Two conveyor sections are bolted face to face, and this piece closes the end of a side rail to give the bolts something to pull on. The rail is an outward-facing steel channel 88.9 mm high and 34.9 mm wide, with 3 mm walls and 3 mm inside bend radii; two 3/8 in bolts pass through at 25.4 and 63.5 mm above its underside, 19 mm outside the web's deck-side face, and the neighbour may be 2 mm out of line sideways. Both sections stand on their own supports, so the joint only keeps them level and in line, and 4,000 pieces a year are needed.

A flat plate inside the channel's end does the job. At 4,000 a year one stroke of a compound die cuts outline and slots together from 3 mm S235, which welds readily to the rail's web.

The plate is 31.9 mm wide, so it reaches from the web's inside to the flange tips. It is 77 mm high in an 82.9 mm opening; the 3 mm left at each end keeps it clear of the bends.

The two slots are 38.1 mm apart and lie level, 15 × 10 mm. A 9.5 mm bolt can shift 2.7 mm each way sideways, which covers the 2 mm misalignment, but only 0.25 mm up or down, so the sections stay level. At least 8.4 mm of metal is left beside each slot, and the corners are rounded 1.5 mm for the die.

The model, in FreeCAD:

```python
"""Coupler plate, drawn lying flat and centred on the origin.

In the rail, X points outward from the web, Y up and Z along the rail. The origin
is 18.95 mm outside the web's deck-side face and 44.45 mm above the rail's underside.
"""

import FreeCAD as App
import Part
from FreeCAD import Vector

RAIL_W = 34.9
RAIL_T = 3
COUPLER_T = 3
COUPLER_H = 77
COUPLER_W = RAIL_W - RAIL_T
COUPLER_R = 1.5
COUPLER_SLOT = (15, 10)  # for 3/8 in bolts
COUPLER_PITCH = 38.1


def make_slot(y):
    """Slot cutter along X, centred on the given Y."""
    length, width = COUPLER_SLOT
    r = width / 2
    x = length / 2 - r
    z = -COUPLER_T / 2
    p1 = Vector(-x, y - r, z)
    p2 = Vector(x, y - r, z)
    p3 = Vector(x, y + r, z)
    p4 = Vector(-x, y + r, z)
    wire = Part.Wire([
        Part.LineSegment(p1, p2).toShape(),
        Part.Arc(p2, Vector(x + r, y, z), p3).toShape(),
        Part.LineSegment(p3, p4).toShape(),
        Part.Arc(p4, Vector(-x - r, y, z), p1).toShape(),
    ])
    return Part.Face(wire).extrude(Vector(0, 0, COUPLER_T))


plate = Part.makeBox(
    COUPLER_W, COUPLER_H, COUPLER_T,
    Vector(-COUPLER_W / 2, -COUPLER_H / 2, -COUPLER_T / 2),
)
# upright corner edges
corners = [e for e in plate.Edges if abs(e.CenterOfMass.z) < 0.01]
plate = plate.makeFillet(COUPLER_R, corners)

for y in (-COUPLER_PITCH / 2, COUPLER_PITCH / 2):
    plate = plate.cut(make_slot(y))

result = plate
Part.show(result)
```
